We need the piece that carries a small air cylinder beside the base of a benchtop soap cutter. Measure from the base's front left corner at bench level: y runs back along the left edge, and "out" is away from that edge.

The base is 15 mm thick. Its edge has M6 holes, tapped 15 mm deep, at y = 66 and 113, and 5 mm dowels standing 8 mm out at y = 52 and 127, all 7.5 mm above the bench. The cylinder must lie level with the top of the base. Its body is 54 mm wide, centred on y = 102, and runs from 17.5 to 110.5 mm out. It has M4 mounting holes 33.5 mm out (y = 102), 62.5 mm out (y = 79 and 125) and 93.5 mm out (y = 102); any three will hold it.

At a stall the cylinder pulls away from the base with 241 N, on a line at y = 139, 45.5 mm above the bench. The bench is flat underneath. 200 a year.

The cylinder has to sit at base height, so a flat 15 mm plate resting on the bench does the job. I mill it from 6061-T6 bar, 93 x 90 mm. It spans y = 44 to 134 and so covers both dowels.

Three tapped M4 holes take the cylinder. The fourth mounting hole falls just past the plate's outer edge and stays empty.

The M6 screws run in from the outer edge. Counterbores 45 mm deep leave 48 mm under the heads, so a 60 mm screw gets 12 mm of thread in the base. The long holes are drilled from both ends.

The pull acts 49.5 mm to one side of the screws' middle and 38 mm above them. The screws are 47 mm apart and 7 mm above the joint's lower edge, so without help from the bench the nearer one sees about 241/2 + 241 x 49.5/47 + 241 x 38/7/2 = 1,030 N, which M6 holds easily.

One dowel hole is reamed to 5.03 mm. The other is drilled 5.4 mm to take up the error in pitch.

The model, in CadQuery:

```python
"""Outrigger.

The origin is the plate's front outer corner at bench level, 93 mm out from the base and 44 mm back from its front corner; x runs in to the base's edge, y back, z up.
"""

import cadquery as cq

CLEARANCE = {3: 3.4, 4: 4.5, 6: 6.6, 8: 9}
COUNTERBORE = {4: (8, 4.5), 6: (11, 6.5)}  # diameter, depth
DOWEL_L = 16
DOWEL_SLIP = 5.03
DOWEL_DRILL = 4.8
DOWEL_FREE = 5.4  # the drilled hole for a pair's second dowel takes up the error in their pitch
DOWEL_DEPTH = DOWEL_L / 2 + 2
RUN_OUT = 3  # a blind hole is drilled this much deeper than it is tapped
EDGE = 0.5  # chamfer round the faces of milled plates
LEAD_IN = 0.3  # chamfer at the mouths of tapped and reamed holes

PUSHER_HOLES = ((0, 77), (-23, 48), (23, 48), (0, 17))  # TDA 16 x 40; its last hole overhangs the outrigger
BED = 15  # the base's thickness, and so the height of the bed
OUTRIGGER_L, OUTRIGGER_W, OUTRIGGER_Y = 93, 90, 44
OUTRIGGER_SCREWS, OUTRIGGER_DOWELS = (66, 113), (52, 127)  # y along the base's edge
OUTRIGGER_GRIP = 48
PUSHER_X, PUSHER_Y = -110.5, 102  # rear face and centre line
PUSHER_SCREWS = [(PUSHER_X + z, PUSHER_Y + x) for x, z in PUSHER_HOLES[:3]]

ABOVE = cq.Workplane("XY", origin=(0, 0, BED))
LEFT = cq.Workplane("ZY")
RIGHT = cq.Workplane("YZ", origin=(OUTRIGGER_L, 0, 0))

OUTRIGGER_M4 = [(x + OUTRIGGER_L, y - OUTRIGGER_Y) for x, y in PUSHER_SCREWS]
OUTRIGGER_SUNK = [(BED / 2, y - OUTRIGGER_Y) for y in OUTRIGGER_SCREWS]
OUTRIGGER_FREE, OUTRIGGER_REAMED = ([(y - OUTRIGGER_Y, BED / 2)] for y in OUTRIGGER_DOWELS)

outrigger = (
    cq.Workplane("XY")
    .box(OUTRIGGER_L, OUTRIGGER_W, BED, centered=False)
    .edges("#Z")
    .chamfer(EDGE)
    # M4 threads for the pusher, right through
    .copyWorkplane(ABOVE)
    .pushPoints(OUTRIGGER_M4)
    .cskHole(4, 4 + 2 * LEAD_IN, 90)
    # M6 cap screws into the base's edge
    .copyWorkplane(LEFT)
    .pushPoints(OUTRIGGER_SUNK)
    .cboreHole(CLEARANCE[6], COUNTERBORE[6][0], OUTRIGGER_L - OUTRIGGER_GRIP)
    # dowels: one reamed, one free
    .copyWorkplane(RIGHT)
    .pushPoints(OUTRIGGER_REAMED)
    .cskHole(DOWEL_SLIP, DOWEL_SLIP + 2 * LEAD_IN, 90, DOWEL_DEPTH)
    .pushPoints(OUTRIGGER_REAMED)
    .hole(DOWEL_DRILL, DOWEL_DEPTH + RUN_OUT)
    .pushPoints(OUTRIGGER_FREE)
    .cskHole(DOWEL_FREE, DOWEL_FREE + 2 * LEAD_IN, 90, DOWEL_DEPTH)
)

result = outrigger
```
